This small valve sets how softly an air piston lands. It sits in a stepped hole in an aluminium cover, depths measured from the cover's outer face:

- 10 mm mouth to 2.0, holding a toothed retaining ring, 5.6 inside, which must stop the valve coming out
- 8 mm bore to 8.4
- M5 x 0.5 thread to 16.3
- 4.5 mm drilling to 18.7
- 2.5 mm outlet hole, its edge at 19.1

Air at up to 1.2 MPa enters from the side at 16.8 and leaves through the outlet. The valve must shut fully and open to about 2 mm² over several turns. It seals outward with a 5.5 x 1.5 O-ring and must hold its setting by that ring's friction. Users turn it with a 2.5 mm hexagon key, and it must never stand out of the cover. 4,000 a year.

Fine control comes from a slim cone on a fine thread. The cone runs from 3 to 1.5 over 4.5 mm. It shuts on the outlet's edge with the shoulder 3.9 deep, and opens until the shoulder meets the ring at 2.0. That is 1.86 mm, or 3.7 turns, and leaves π/4 x (2.5² - 1.88²) = 2.1 mm² open.

Brass C360 turns cleanly and runs well in an aluminium thread. Cone, thread and seal groove are cut in one chucking, so they stay in line.

The collar is 7.85 in the 8 mm bore. Its groove, 5.6 in diameter, squeezes the O-ring by 20%. Trapped air pushes outward with 1.2 x 50 = 60 N, which the thread carries with ease.

A 5 mm stem passes through the ring and holds the hexagon socket, 2.2 deep. It is 1.4 long, so even fully open it stays 0.6 below the cover's face. Below the thread a 3 mm shank leaves room for the air.

CAD program (CadQuery, mm):

```python
"""Cushion needle. z = 0 is the shoulder that meets the toothed retaining ring; z points out of the cover."""

from math import radians, tan
import cadquery as cq

DRILL_POINT = 140
EDGE = 0.3
LEAD_IN = 0.5
NEEDLE_THREAD_D = 5
NEEDLE_STEM_D, NEEDLE_STEM_L = 5, 1.4
NEEDLE_SOCKET, NEEDLE_SOCKET_DEPTH = 2.5, 2.2  # for a hexagon key
NEEDLE_SOCKET_DRILL, NEEDLE_SOCKET_DRILL_DEPTH = 2.55, 3
NEEDLE_COLLAR_D, NEEDLE_LAND = 7.85, 1
NEEDLE_GROOVE_D = 5.6
NEEDLE_GROOVE_W = 2
NEEDLE_COLLAR_L = 2 * NEEDLE_LAND + NEEDLE_GROOVE_W
NEEDLE_RELIEF_D, NEEDLE_RELIEF_W = 4.2, 1.5
NEEDLE_THREAD_END = 11.4
NEEDLE_SHANK_D, NEEDLE_POINT_D = 3, 1.5
NEEDLE_CONE_START, NEEDLE_L = 13.7, 18.2


def point_length(d):
    """Length of a drill's point."""
    return d / 2 / tan(radians(DRILL_POINT / 2))


def turned(*outline):
    """A solid of revolution about z, from (radius, z) corners."""
    return cq.Workplane("XZ").polyline(outline).close().revolve(360, (0, 0, 0), (0, 1, 0))


def drilled(d, depth):
    """The room of a drilled hole that starts at z = 0 and runs down."""
    return turned((0, 0), (d / 2, 0), (d / 2, -depth), (0, -depth - point_length(d)))


r, thread_r, relief = NEEDLE_COLLAR_D / 2, NEEDLE_THREAD_D / 2, NEEDLE_COLLAR_L + NEEDLE_RELIEF_W
blank = turned((0, NEEDLE_STEM_L), (NEEDLE_STEM_D / 2 - EDGE, NEEDLE_STEM_L), (NEEDLE_STEM_D / 2, NEEDLE_STEM_L - EDGE), (NEEDLE_STEM_D / 2, 0), (r, 0), (r, -NEEDLE_LAND),
               (NEEDLE_GROOVE_D / 2, -NEEDLE_LAND), (NEEDLE_GROOVE_D / 2, NEEDLE_LAND - NEEDLE_COLLAR_L), (r, NEEDLE_LAND - NEEDLE_COLLAR_L), (r, -NEEDLE_COLLAR_L),
               (NEEDLE_RELIEF_D / 2, -NEEDLE_COLLAR_L), (NEEDLE_RELIEF_D / 2, -relief), (thread_r, -relief), (thread_r, LEAD_IN - NEEDLE_THREAD_END),
               (thread_r - LEAD_IN, -NEEDLE_THREAD_END), (NEEDLE_SHANK_D / 2, -NEEDLE_THREAD_END), (NEEDLE_SHANK_D / 2, -NEEDLE_CONE_START),
               (NEEDLE_POINT_D / 2, -NEEDLE_L), (0, -NEEDLE_L))
pilot = drilled(NEEDLE_SOCKET_DRILL, NEEDLE_SOCKET_DRILL_DEPTH).translate((0, 0, NEEDLE_STEM_L))
socket = (
    cq.Workplane("XY")
    .workplane(offset=NEEDLE_STEM_L)
    .polygon(6, NEEDLE_SOCKET, circumscribed=True)
    .extrude(-NEEDLE_SOCKET_DEPTH)
    .rotate((0, 0, 0), (0, 0, 1), 30)
)

result = blank.cut(pilot).cut(socket)
```
